- Holds a front lamp in the nose of a mini quadcopter; two per craft, 200,000 a year.
- Datum: the outer face of the nose wall, heights outward, mm.
- The wall is 1.2 thick and has a square window of 5.3 x 5.3, which must not show.
- LED: 3.0 across with a domed end. Its collar, 3.8 across, must stop 3.6 behind the datum. It goes in from behind.
- Lens: an opal dome, 6.2 across, set on the front. A spigot of 3.1, 0.3 long, centres it.
- No light should leak sideways into the body.
- Light knocks; dry use.

A round flange has to hide a square hole. The window's diagonal is 7.5 mm, so the flange is 7.8 mm across and just covers the corners. It stands 1.1 mm high with a chamfered edge, and leaves a narrow rim round the lens.

Behind it a sleeve of 5.2 mm touches the window's four sides nearly without play, which centres the bezel while it is glued. The sleeve runs back 3.6 mm, and its end is the stop for the LED's collar. The bore of 3.1 mm fits the LED, and at the front it takes the lens's spigot.

The walls of about 1 mm in black ABS keep the light in. The part is turned in shape but moulded, parted under the flange where the line doesn't show. The sleeve tapers slightly so that it leaves the mould and enters the window easily.

CAD program (build123d, mm):

```python
"""Lamp bezel."""

from build123d import *

LEAD_IN = 0.3
BEZEL_D, BEZEL_HIGH, SLEEVE_D, SLEEVE_LENGTH, LED_D = 7.8, 1.1, 5.2, 3.6, 3


def turned(profile, at=(0, 0), plane=Plane.XY):
    """A profile (r, z) revolved about an upright axis."""
    wire = Wire.make_polygon([plane.from_local_coords((at[0] + r, at[1], z)) for r, z in profile])
    return Solid.revolve(Face(wire), 360, Axis(plane.from_local_coords((*at, 0)), plane.z_dir))


bore = LED_D / 2 + 0.05
with BuildPart() as part:
    add(turned([(bore, -SLEEVE_LENGTH), (SLEEVE_D / 2 - LEAD_IN, -SLEEVE_LENGTH), (SLEEVE_D / 2 - 0.04, LEAD_IN - SLEEVE_LENGTH), (SLEEVE_D / 2, 0), (BEZEL_D / 2, 0),
                (BEZEL_D / 2, BEZEL_HIGH - 0.3), (BEZEL_D / 2 - 0.3, BEZEL_HIGH), (bore + 0.05, BEZEL_HIGH)]))

result = part.part
```
